We need a threaded anchor for the epoxy tubes that carry our breaker's poles. The resin is cast round it, with its mouth flush with the tube's face. An M8 screw then clamps a plate with a 9 mm hole against that face, and reaches up to 13 mm past the mouth. In a short circuit the tube tries to tip, and the worst screw pulls on its anchor with about 4 kN. The anchor must neither pull out nor turn when the screw is tightened. Liquid resin under pressure must not get into the thread. The boss around it is 24 mm across and 24 mm high, but the tube's bore cuts into it, to 10 mm from the anchor's axis; leave at least 3 mm of resin round and above the anchor. Indoor use. 28,800 a year.

At 28,800 a year this is bar work: free-cutting brass, turned, knurled and tapped in one go, with no plating needed indoors. I make it 12 in diameter and 20 long, which leaves 4 mm of resin toward the bore, 6 elsewhere round it in the boss and 4 above. The end face is wider than the plate's 9 mm hole, so the plate bears on brass and tightening the screw doesn't drag the anchor out of the resin.

The M8 hole is blind, 17.5 deep for 13 of screw, and the 2.5 mm floor keeps the resin out at the buried end. At the mouth the mould must do it: a threaded pin draws the anchor tight against the mould's face during casting. Halfway along, a round cove 1 mm deep locks the anchor against pulling, and the knurl locks it against turning, since a smooth one could turn with the screw. It is a straight knurl of 0.8 mm pitch on both sides of the cove, 12 mm over its crests, 0.3 deep and 10 long in all. If all 25 N m of a fully tightened 8.8 screw passed there, it would shear the resin in the 47 grooves, 275 mm² at 6 mm from the axis, with 15 N/mm², which cast epoxy bears. The knurl stops 1 mm short of the mouth, so that the face on the mould stays whole. The cove leaves only 1 mm of wall outside the thread, 28 mm². If all 4 kN passed there, the stress would be 141 N/mm², which hard-drawn brass bears. The buried end is rounded to 2 mm so that it doesn't start a crack.

CAD program (FreeCAD, mm):

```python
"""Cast-in insert."""

import FreeCAD as App
import Part
from FreeCAD import Vector

INSERT_D = 12
INSERT_LENGTH = 20
COVE_D = 6
COVE_DEPTH = 1
KNURL_TEETH = 47  # 0.8 pitch
KNURL_DEPTH = 0.3
KNURL_SPANS = ((1, 7), (13, 17))  # on both sides of the cove


def knurl(d):
    """The grooves of a straight knurl, with 90 degrees between their flanks."""
    floor, mouth = d / 2 - KNURL_DEPTH, d / 2 + 0.05
    section = [(floor, 0), (mouth, floor - mouth), (mouth, mouth - floor), (floor, 0)]
    grooves = []
    for k in range(KNURL_TEETH):
        turn = App.Rotation(Vector(0, 0, 1), 360 * (k + 0.5) / KNURL_TEETH)
        for start, end in KNURL_SPANS:
            wire = Part.makePolygon([turn.multVec(Vector(x, y, start)) for x, y in section])
            grooves.append(Part.Face(wire).extrude(Vector(0, 0, end - start)))
    return Part.makeCompound(grooves)


def anchor(d):
    """An end that is cast in; a cove and a knurl key it in the resin."""
    body = Part.makeCylinder(d / 2, INSERT_LENGTH)
    rim = [e for e in body.Edges if abs(e.CenterOfMass.z - INSERT_LENGTH) < 1e-6]
    body = body.makeFillet(d / 6, rim)
    cove = Part.makeTorus((d + COVE_D) / 2 - COVE_DEPTH, COVE_D / 2, Vector(0, 0, INSERT_LENGTH / 2))
    return body.cut(cove).cut(knurl(d))


part = anchor(INSERT_D)
part = part.cut(Part.makeCylinder(8 / 2, INSERT_LENGTH - 2.5))

result = part
Part.show(result)
```
